Each side of a prosthetic wrist's tilt hinge needs a bearing piece between a fixed aluminium neck and a moving aluminium leaf.

Along the hinge axis, measured outward from the wrist's centre: the neck has a 5 mm reamed bore and ends in a flat boss face at 16 mm. The leaf has a 6 mm bore from 16.2 to 19.7 mm, and beyond it a 6.5 mm pocket for a screw head. An M3 × 16 screw comes from outside, with a 5.5 mm head, and threads into a spindle whose surface is at 9 mm. Tightening this screw must clamp the neck to the spindle, yet the leaf must stay free to tilt by 20° each way.

The hinge is set by hand a few times a day. With a full load on the hand, each side carries about 330 N across the axis. Two per hand make 200 a year.

The difficulty is to tighten one screw hard without pinching the leaf. A shouldered sleeve solves it: the screw head presses on the sleeve, the sleeve's shoulder presses on the neck, and the leaf turns in between.

The shank is 4.97 mm in diameter and 4 mm long, for the neck's bore. The journal is 5.97 mm and also 4 mm long, so it reaches from the boss face at 16 mm to 20 mm. That is 0.3 mm beyond the end of the leaf's bore, so the whole bore runs on the journal. The 5.5 mm head is smaller than that 6 mm bore, so it can't clamp the leaf. A 3.2 mm bore passes the screw.

Phosphor bronze suits slow turning against aluminium. The pressure is 330 / (6 × 3.5) = 16 MPa, modest for a joint that moves a few times a day. All diameters and the bore are turned in one chucking, which keeps them concentric. A 0.3 mm chamfer leads the shank into the neck.

The model, in build123d:

```python
"""Pivot sleeve. The journal on which a leaf of the wrist hinge turns; its shoulder bears on the neck.

z runs outward along the hinge axis; z = 0 is the shank's inner end, 12 mm from the wrist's centre.
"""

from build123d import *

HINGE_GAP = 0.2
EAR_IN = 16.2
TRUNNION_BORE = 6
TRUNNION_SEAT = 5
TRUNNION_X = 12
WRIST_SEAT_X = 20
WRIST_HOLE = 3.2
REAMED = 0.03
BREAK = 0.3  # chamfer on small turned pieces


def polygon(points, mode=Mode.ADD):
    area = sum(a[0] * b[1] - a[1] * b[0] for a, b in zip(points, points[1:] + points[:1]))
    return Polygon(*(points if area > 0 else points[::-1]), align=None, mode=mode)


SHANK_R, JOURNAL_R, SHANK_L, PIVOT_SLEEVE_L = (TRUNNION_SEAT - REAMED) / 2, (TRUNNION_BORE - REAMED) / 2, EAR_IN - HINGE_GAP - TRUNNION_X, WRIST_SEAT_X - TRUNNION_X
PIVOT_SLEEVE_PROFILE = [(SHANK_R - BREAK, 0), (SHANK_R, BREAK), (SHANK_R, SHANK_L), (JOURNAL_R, SHANK_L), (JOURNAL_R, PIVOT_SLEEVE_L)]
points = [(WRIST_HOLE / 2, 0), *PIVOT_SLEEVE_PROFILE, (WRIST_HOLE / 2, PIVOT_SLEEVE_L)]

with BuildPart() as body:
    with BuildSketch(Plane.XZ):
        polygon(points)
    revolve(axis=Axis.Z)

result = body.part
```
